A drive carrier's plastic front needs closing against radio leakage and earthing to the metal bay. Datum: middle of the face; x right, y inward, z up.

The bay's roof and floor lie 8.2 to 8.8 from centre, its walls 38.0 to 38.3. The carrier slides in along y, 500 times. No gap between contacts may exceed 10 mm with the carrier centred.

The housing's back is at y 22, and the rails' arms clamp whatever lies there from y 22.1. The housing has recesses: floor at z ±7.2 from y 7, over x ±33.4; and at x ±36.6 from y 9.2. Rail tabs pass at x ±9.8 to ±14, beyond z ±6.2. The corners beyond x ±33.6 and z ±5.9 must stay free for the snaps that join housing and rails, which reach back to y 24.2.

Air needs 350 mm² within x -8.9 to 30.5 and z ±5.8, through holes no longer than 10 mm. Screws of 2.2 pass at (x, z) -30.3, -3.4; -12.1, 3.4; 32.7, 0. Light rods of 1.8 pass at x -34.1, z 0 and ±3.5. The button stops against this part, and its return spring bears on it, within x -27.6 to -15 and z ±5.7. Quantity: 200,000 a year.

The clamping gap is 0.1 mm, so this is 0.1 mm strip: hard 301 stainless, which springs and needs no plating. A progressive die pierces, slits and folds it.

The back lies flat, with no hole behind the button, and its edges fold forward into arched fingers whose tips slide in the recesses, where the bay's edge can't catch them. Above and below there are three pairs, 18.9 mm wide, with the rail tabs passing between them; each side has one pair. The upper and lower crests stand at 9.2 and flatten by 0.4 to 1.0 mm. The side crests, at 38.5, press by only 0.2 to 0.5, so they depend on a centred carrier. The longest gap between contacts is about 8 mm, round the corners.

The 24 vents of 4.7 × 3.7 mm give 415 mm², with webs of 0.25 mm. Bends have an inner radius of 0.9 mm, gentle enough for hard strip.

The model, in CadQuery:

```python
"""EMI shield."""

import cadquery as cq

WIDTH = 74
HEIGHT = 15
BACK_Y = 22
TOP_SEAT = 7.2
SIDE_SEAT = 36.6
LAMP_X = -34.1
LAMP_PITCH = 3.5
LAMPS = [(LAMP_X, k * LAMP_PITCH) for k in (-1, 0, 1)]
SCREWS = [(-30.3, -3.4), (-12.1, 3.4), (32.7, 0)]
CLEAR_D = 2.4
SHEET, BEND_R, CREST_R, CREST_Y, TOE, TIP_STRIP = 0.1, 0.9, 6, 16, 0.8, 1.2
PAIR_PITCH, PAIR_W, SIDE_W, SLIT, SLIT_ROOT = 23.8, 18.9, 11.4, 0.25, 0.9
PAIRS, GAPS = (-PAIR_PITCH, 0, PAIR_PITCH), (-PAIR_PITCH / 2, PAIR_PITCH / 2)
BAND, GAP_W = 2 * PAIR_PITCH + PAIR_W, PAIR_PITCH - PAIR_W
TOP_ARCH, SIDE_ARCH = (TOP_SEAT, 7.9, 2.3), (SIDE_SEAT, 9.9, 2.3)  # seat, y of the tip, rise
AIR_WAY, VENT, VENT_R, VENT_WEB, VENT_COUNT = (-8.9, 30.5), (4.7, 3.7), 0.3, 0.25, (8, 3)
PIPE_HOLE, GAP_Z = 2.2, 6.1  # between the pairs the back ends at this height, under the rails' tabs
BEHIND = BACK_Y + 1  # clear of the sheet's outer face


def block(x, y, z):
    """A box between two x, two y and two z."""
    size = [abs(b - a) for a, b in (x, y, z)]
    return cq.Workplane().box(*size, centered=False).translate((min(x), min(y), min(z)))


def arch(seat, tip, rise):
    """The section of the back and two opposite fingers, as (y, distance from the carrier's middle)."""
    y, h = BACK_Y + SHEET / 2, seat + SHEET / 2
    # The sheet's middle line, closed in front of the tips
    half = [(y, h), (CREST_Y, seat + rise), (tip + TOE, h), (tip - 2 * BEND_R, h)]
    points = half + [(a, -b) for a, b in reversed(half)]
    middle = (
        cq.Sketch()
        .polygon(points + points[:1])
        .vertices("not (>Y or <Y)")
        .fillet(BEND_R + SHEET / 2)
        .reset()
        .vertices(">Y or <Y")
        .fillet(CREST_R + SHEET / 2)
        .reset()
        .wires()
        .val()
    )
    # Give the line its thickness and cut the loop open at the tips
    return (
        cq.Sketch()
        .face(middle.offset2D(SHEET / 2)[0])
        .face(middle.offset2D(-SHEET / 2)[0], mode="s")
        .push([(tip - 2 * BEND_R, 0)])
        .rect(4 * BEND_R, 3 * seat, mode="s")
        .reset()
    )


top = cq.Workplane("YZ").placeSketch(arch(*TOP_ARCH)).extrude(BAND / 2, both=True)
side_plane = cq.Plane((0, 0, 0), (0, 1, 0), (0, 0, -1))
sides = cq.Workplane(side_plane).placeSketch(arch(*SIDE_ARCH)).extrude(SIDE_W / 2, both=True)
shield = top.union(sides)

# Three pairs of fingers above and below, with a strip along their tips, and one pair at each side
for s in (1, -1):
    outer, slit_y = (s * GAP_Z, s * HEIGHT), BACK_Y - SLIT_ROOT
    for x in GAPS:
        shield = shield.cut(block((x - GAP_W / 2, x + GAP_W / 2), (TOP_ARCH[1] + TIP_STRIP, BEHIND), outer))
        shield = shield.cut(block((x - SLIT / 2, x + SLIT / 2), (0, BEHIND), outer))  # parts the strip so that each pair bends alone
    for x in PAIRS:
        shield = shield.cut(block((x - SLIT / 2, x + SLIT / 2), (TOP_ARCH[1] + TIP_STRIP, slit_y), outer))
    shield = shield.cut(block((s * SIDE_SEAT, s * WIDTH), (SIDE_ARCH[1] + TIP_STRIP, slit_y), (-SLIT / 2, SLIT / 2)))

vents = (
    cq.Workplane("XZ", origin=(sum(AIR_WAY) / 2, BEHIND, 0))
    .rarray(VENT[0] + VENT_WEB, VENT[1] + VENT_WEB, *VENT_COUNT)
    .rect(*VENT)
    .extrude(2)
    .edges("|Y")
    .fillet(VENT_R)
)
holes = (
    cq.Workplane("XZ", origin=(0, BEHIND, 0))
    .pushPoints(SCREWS)
    .circle(CLEAR_D / 2)
    .pushPoints(LAMPS)
    .circle(PIPE_HOLE / 2)
    .extrude(2)
)

result = shield.cut(vents).cut(holes)
```
